A truck's sensor head is a rounded box round the top of a 76 mm mast tube. Its 4 mm steel shell comes in a front and a rear half and measures 150 x 142 mm inside, with 10 mm corner radii; the two halves meet on the mast's centreline. An inner plate near each end of the shell has to hold both halves to the mast. The upper one also carries a lid with a laser scanner, held by four M5 screws at ±60 mm lengthwise and ±45 mm across. The scanner must stay square to the mast while the truck shakes over floor joints. The halves come off for repairs. Two plates per truck, 400 a year.

One shape can do both jobs, so I put the lid's four M5 threads in every plate and leave them empty in the lower one. That saves nothing, though: the threads are cut after welding, so one laser-cut blank serves both places anyway, and the lower plate's four come to 800 wasted threads a year. They must be left out there; the program shows the upper plate.

The outline is the shell's inside less 0.2 all round: 149.6 x 141.6. The shell then closes over it without force and can't rattle far. The middle hole is 76.4, a slip fit for welding to the mast.

The shell is screwed into the plate's long edges, with one M4 thread for each half on each side, 52 mm from the middle. This decides the thickness: 8 mm leaves 2 mm of steel on either side of an M4 thread. The lid's screws also get a full 8 mm.

The plate is laser cut from S235 and drilled after welding, so that the threads are true to the mast and not to a plate pulled by the weld. That alone doesn't keep the scanner square: the lid lies on the upper plate's top face, and 0.5 mm of pull over the plate's length tips it by 0.2 degrees. Before drilling, that face and the tube's end, which is flush with it, must be skimmed square to the mast, by 0.5 mm at most. The shell's top edge is level with them, so the M4 threads of both plates must be set out from the skimmed face, the upper ones 4 mm below it; otherwise the lid would lie on the shell and not on the plate. That still leaves 1.5 mm of steel below the M4 threads and 7.5 mm for the lid's screws. It is powder coated with the mast.

CAD program (build123d, mm):

```python
"""Head plate."""

import math
from functools import cache
from build123d import *

MAST_D = 76
HEAD_SIZE = (158, 150)
HEAD_R = 14
SHELL_T = 4
HEAD_PLATE_T = 8
SHELL_SCREW_X = 52
LID_SCREWS = [(x, y) for x in (60, -60) for y in (45, -45)]
PITCH = {3: 0.5, 4: 0.7, 5: 0.8, 6: 1, 8: 1.25, 10: 1.5, 12: 1.75}
CUT = Mode.SUBTRACT


def tan(angle):
    return math.tan(math.radians(angle))


def path(points, close=True):
    """Edges through corners (x, y) or (x, y, edge): a positive edge is a radius, a negative one a chamfer."""
    spots, corners, edges = [Vector(p[0], p[1]) for p in points], [], []
    for k, p in enumerate(spots):
        size = points[k][2] if len(points[k]) > 2 else 0
        if not size:
            corners.append((p, p))
            continue
        u, v = (spots[k - 1] - p).normalized(), (spots[(k + 1) % len(spots)] - p).normalized()
        half = math.acos(u.dot(v)) / 2
        if size < 0:
            corners.append((p - u * size, p - v * size))
        else:
            corners.append((p + u * (size / math.tan(half)), p + (u + v).normalized() * (size / math.sin(half) - size), p + v * (size / math.tan(half))))
    for k, corner in enumerate(corners):
        if len(corner) == 3:
            edges.append(Edge.make_three_point_arc(*corner))
        elif (corner[0] - corner[1]).length > 1e-6:
            edges.append(Edge.make_line(*corner))
        end = corners[(k + 1) % len(corners)][0]
        if (close or k < len(corners) - 1) and (end - corner[-1]).length > 1e-6:
            edges.append(Edge.make_line(corner[-1], end))
    return edges


def face_of(edges):
    face = Face(Wire(edges))
    return face if face.normal_at().Z > 0 else -face


def outline(points):
    return face_of(path(points))


def oblong(x0, x1, y0, y1, r=0.0):
    return outline([(x0, y0, r), (x1, y0, r), (x1, y1, r), (x0, y1, r)])


def pad(w, h, r=0.0, x=0.0, y=0.0):
    return oblong(x - w / 2, x + w / 2, y - h / 2, y + h / 2, r)


def section(profile):
    """The half section of a turned piece from its corners (diameter, z, edge)."""
    return Plane.XZ * outline([(p[0] / 2, *p[1:]) for p in profile])


def seat(at, along, x=None):
    """A place whose z axis points along."""
    return Plane(origin=at, z_dir=along, x_dir=x).location


def holes(d, spots):
    with Locations(*[tuple(p) for p in spots]):
        Hole(d / 2)


def point_of(d):
    return d / 2 * tan(31)


def tap_profile(d, depth, pitch=None):
    """A blind tapped hole from its mouth at z = 0: the thread at its major diameter, then two pitches of core hole."""
    pitch = pitch or PITCH[d]
    core = math.ceil(round((d - pitch) * 10, 3)) / 10
    return [(d, 0), (d, depth), (core, depth), (core, depth + 2 * pitch), (0, depth + 2 * pitch + point_of(core))]


def tapped(d, at, along, depth, pitch=None):
    add(seat(at, along) * Solid.revolve(section([(0, 0), *tap_profile(d, depth, pitch)]), 360, Axis.Z), mode=CUT)


def head_section(inset):
    return pad(HEAD_SIZE[0] - 2 * inset, HEAD_SIZE[1] - 2 * inset, HEAD_R - inset)


@cache
def make_head_plate():
    with BuildPart() as p:
        extrude(head_section(SHELL_T + 0.2), HEAD_PLATE_T)
        holes(MAST_D + 0.4, [(0, 0)])
        holes(5, LID_SCREWS)
        for s in (1, -1):
            for k in (1, -1):
                tapped(4, (k * SHELL_SCREW_X, s * (HEAD_SIZE[1] / 2 - SHELL_T - 0.2), HEAD_PLATE_T / 2), (0, -s, 0), 9)
    return p.part


result = make_head_plate()
```
